Left half of a fin's outer surface, for two identical fins on each aircraft; eight a year. A right half meets it on the middle plane.

Datum: rudder hinge line; u aft, v up. The nose lies at u = −520, −515, −464, −386 and −312 at v = −300, 0, 350, 650 and 820. The greatest half thickness there is 24, 24, 23, 21 and 19. The rear edge is at u = −18, 15 from the middle. Ribs inside are made to suit, and a cap closes the top at v = 820.

A boom end fills the space ahead of and below (−275, −219); its top face falls forward at 14°. It is round, 64 across, with its axis on the middle plane. Tailplane fittings up to 16 across pass at (−383, −13) and (−279, 23), and a bundle of leads at (−227, 41). Side load is 70 N on the whole fin, carried by spar and ribs. It meets sun and −25 °C.

The spar and ribs take the side load, so the shell only has to hold a smooth shape. I form it from ASA, which resists sun, with a finished wall of 0.35 mm. Over some 0.48 m² that is about 180 g. So far aft, each gram has a long lever on the aircraft's balance.

Splitting the fin at its middle plane gives a shallow form, at most 24 mm deep, that comes straight off the buck. The router then trims it.

The lower front corner is cut away round the boom end. The cut's inner corner is at about (−273, −216), which leaves 2 to 3 mm along its straight edges, and it has an 8 mm radius so that the thin sheet doesn't tear there. Seen from the side, that radius comes within 0.2 mm of the boom end's corner. But the boom end is round: where the shell passes it, nearly 24 mm from the middle, its top lies 10 mm lower, so the shell still clears it by 3 mm.

Three 18 mm holes clear the tailplane's fittings and the leads. The fittings don't touch the shell, so their load goes past it into the structure.

The part in CadQuery (millimetres):

```python
"""Fin left shell."""

import math
from itertools import pairwise
import cadquery as cq

BOND = 0.15                         # glue line between a frame and its skin
SHROUD = 18
TAIL_WALL = 0.35
BOOM_Z = -68
BOOM_D = 60
BOOM_TUBE = (800, 3464)
FIN_ORIGIN, FIN_LEAN, FIN_REAR = (3790, 110), 14, 15                  # on the rudder's hinge line; half thickness at the shroud
FIN_ROWS = [(-300, -520, 24), (0, -515, 24), (350, -464, 23), (650, -386, 21), (820, -312, 19)]      # height, nose, half thickness
FIN_FORM = [(0, 0), (0.012, 0.22), (0.06, 0.5), (0.18, 0.8), (0.44, 1)]       # share of the chord, share of the thickness
NODE_WALL = 2
NODE_CAP = 6
FIN_HOLE = 18
STAB_X = 3335
STAB_Z = 200
STAB_INCIDENCE = -5                 # about its rear spar: it trims in cruise with 7 degrees of elevator
STAB_SPARS = (80, 190)
STAB_WAY = 245
STAB = cq.Location((STAB_X + STAB_SPARS[1], 0, STAB_Z), (0, 1, 0), STAB_INCIDENCE) * cq.Location((-STAB_SPARS[1], 0, 0))
FIN = cq.Location((*FIN_ORIGIN, 0), (0, 0, 1), -FIN_LEAN)


def spot(frame, *point):
    return (frame * cq.Location(point)).toTuple()[0]


def smooth(rows, x):
    """The row at x, on curves that pass through the given rows and never overshoot them."""
    rates = [[(v - u) / (b[0] - a[0]) for u, v in zip(a, b)] for a, b in pairwise(rows)]
    slopes = [rates[0], *([2 * p * q / (p + q) if p * q > 0 else 0 for p, q in zip(a, b)] for a, b in pairwise(rates)), rates[-1]]
    k = min(max(sum(row[0] <= x for row in rows) - 1, 0), len(rows) - 2)
    step = rows[k + 1][0] - rows[k][0]
    t = (x - rows[k][0]) / step
    return [(1 + 2 * t) * (1 - t) ** 2 * a + t * (1 - t) ** 2 * step * p + t * t * (3 - 2 * t) * b + t * t * (t - 1) * step * q
            for a, b, p, q in zip(rows[k], rows[k + 1], slopes[k], slopes[k + 1])]


def steps(start, end, step):
    count = round((end - start) / step)
    return [start + (end - start) * k / count for k in range(count + 1)]


def fin_side(v, depth=0):
    """One side of the section at height v, from the nose aft."""
    _, nose, thickness = smooth(FIN_ROWS, v)
    chord = -SHROUD - nose
    points = [(nose + depth * (1 - t) + chord * c, (thickness - depth) * t if k < 2 else thickness * t - depth) for k, (c, t) in enumerate(FIN_FORM)]
    points += [(nose + 0.72 * chord, 0.66 * thickness + 0.34 * FIN_REAR - depth), (-SHROUD, FIN_REAR - depth)]
    turns = [math.sqrt(c) for c in (*[c for c, _ in FIN_FORM], 0.72, 1)]
    ways = [cq.Vector(4, 0, 2 * (thickness - depth)), cq.Vector(1, 0, -0.045) * (2 * chord)]
    return cq.Edge.makeSpline([cq.Vector(x, v, z) for x, z in points], tangents=ways, parameters=turns, scale=False)


def fin_band(v):
    """The section of the skin at height v."""
    outside, inside = fin_side(v), fin_side(v, TAIL_WALL)
    return cq.Wire.assembleEdges([
        outside,
        cq.Edge.makeLine(outside.endPoint(), inside.endPoint()),
        inside,
        cq.Edge.makeLine(inside.startPoint(), outside.startPoint()),
    ])


FIN_HOLES = [(p[0], p[2]) for x in (*STAB_SPARS, STAB_WAY) for p in [spot(STAB, x, 0, 0)]]       # in the airframe: tailplane plugs and the elevator's lead
FIN_STEP = 80


def in_fin(x, z):
    return tuple(spot(FIN.inverse, x, z, 0))[:2]


def fin_notch():
    """Clears the boom's tube and its socket."""
    top, end = BOOM_Z + BOOM_D / 2 + NODE_WALL + 2, BOOM_TUBE[1] + NODE_CAP + 3
    a, b, c = in_fin(3190, top), in_fin(end, top), in_fin(end, top - 120)
    return (
        cq.Workplane("XY")
        .polyline([a, b, c, (a[0], c[1])])
        .close()
        .extrude(100)
        .edges("|Z")
        .edges(cq.selectors.NearestToPointSelector((*b, 50)))
        .fillet(8)
    )


skin = cq.Solid.makeLoft([fin_band(v) for v in steps(FIN_ROWS[0][0], FIN_ROWS[-1][0], FIN_STEP)])

# where a half shell is glued to its fellow
seam = cq.Workplane("XY", origin=(0, 0, BOND / 2)).rect(1200, 2000).extrude(-10)

holes = cq.Workplane("XY").pushPoints([in_fin(*hole) for hole in FIN_HOLES]).circle(FIN_HOLE / 2).extrude(50)

result = cq.Workplane(obj=skin).cut(seam).cut(fin_notch()).cut(holes)
```
